- Rolls over seven soft tubes side by side and pinches each one shut, keeping it in its lane.
- Datum: the middle of the roller's length, on its axis.
- Axle: steel, 9.86 mm diameter over 110 mm, turning with the sleeve. The plates at its ends are 112 mm apart.
- Tubes: 8 mm outside, about 11 mm wide when flat, at 15 mm pitch, the fourth at the datum.
- Track: radius 35.45 mm about an axis 25 mm from the roller's. The gap at each tube must be 2.45 mm, and nothing may touch the track.
- Load: 50 N a tube; about 800 rpm.
- May be wetted by leaks of water-based solutions.
- 1,200 a year.

The steel axle takes the bending, so the sleeve only needs a smooth surface that keeps its size when wet. PET does that and turns cleanly; nylon would swell and narrow the gap.

The rolling diameter follows from the track: 35.45 less 25 less 2.45 leaves a radius of 8 mm, so 16 mm. With a 9.8 mm bore that is a 3.1 mm wall, pressed 0.06 mm onto the axle.

Tubes under a roller creep sideways, so each has its own channel, 13 mm wide, with 1 mm to spare on either side of the flat tube. At 15 mm pitch this leaves 2 mm ribs between lanes. The ribs are 19 mm in diameter: 1.5 mm high, and still 0.95 mm clear of the track.

The sleeve is as long as the axle's seat, 110 mm, which leaves 1 mm to the plate at each end. Channels and outside are turned together, so all seven gaps stay alike.

CAD program (CadQuery, mm):

```python
"""Roller sleeve. It has a channel for each tube. It stands on z = 0 with its axis along z, so the brief's datum is at z = 55."""

import cadquery as cq

LEAD_IN = 0.5
LANES = 7
LANE_PITCH = 15
LANE_OFFSETS = [(k - (LANES - 1) / 2) * LANE_PITCH for k in range(LANES)]
ROLLER_D = 16
ROLLER_L = 110
RIB_D, CHANNEL_W = 19, 13  # ribs on the rollers keep each tube, 11 wide when flat, in its lane
AXLE_D = 9.8


def groove(size, z, open_d):
    """A ring to cut a groove, (bottom diameter, width), with its middle at z; it reaches past open_d."""
    bottom, width = size
    return (
        cq.Workplane("XY", origin=(0, 0, z - width / 2))
        .circle(open_d / 2 + 1)
        .circle(bottom / 2)
        .extrude(width)
    )


def ring_piece(outside, bore, length, edge):
    return (
        cq.Workplane("XY")
        .circle(outside / 2)
        .extrude(length)
        .edges("%CIRCLE")
        .chamfer(edge)
        .faces(">Z")
        .workplane()
        .hole(bore)
    )


sleeve = ring_piece(RIB_D, AXLE_D, ROLLER_L, LEAD_IN)
for lane in LANE_OFFSETS:
    sleeve = sleeve.cut(groove((ROLLER_D, CHANNEL_W), ROLLER_L / 2 + lane, RIB_D))

result = sleeve
```
